Toothed belts wander sideways, so each small drive pulley in a robot needs a guide at both sides of its belt. The guides are separate from the pulley because its teeth are hobbed right through.

What it must suit:
- A round seat of 34.08 mm at each end of the pulley's teeth. The inner one lies behind a hub 33 across, which the guide must pass over. At the outer end the seat is 2 mm wide and nothing may stand past it.
- Teeth 41.8 across, against whose ends it is pushed.
- The belt's back runs at 44.6 across.
- Everything on the pulley must pass a 70 hole when the motor is lifted out.
- It turns at up to 6000 rpm and must hold without screws or glue.
- Four per robot, 1200 a year.

This is a plain ring of 6061, turned, bored and parted off the bar, which is quick at 1200 a year. The bore is 34, so it presses on the 34.08 seat with 0.08 mm of interference and needs no other fixing. A 0.5 mm lead-in on one side starts it straight.

It is 2 mm thick and at the outer end lies flush with the pulley. It goes on with the lead-in first, and the teeth's ends back it up over the 3.4 mm of its face outside that, so it can't tilt inward. At 50 across it stands 2.7 mm above the belt's back, enough to guide it, and leaves 10 mm all round in the 70 hole. Tumbling takes off the sharp edges that the belt would rub on.

CAD program (CadQuery, mm):

```python
"""Pulley flange."""

import cadquery as cq

LEAD_IN = 0.5
GUIDE_SEAT = 34
GUIDE_D = 50
GUIDE_T = 2

d = GUIDE_D
seat = GUIDE_SEAT

flange = (
    cq.Workplane("XY")
    .circle(d / 2)
    .circle(seat / 2)
    .extrude(GUIDE_T)
    .faces(">Z")
    .edges(cq.selectors.RadiusNthSelector(0))
    .chamfer(LEAD_IN)
)

result = flange
```
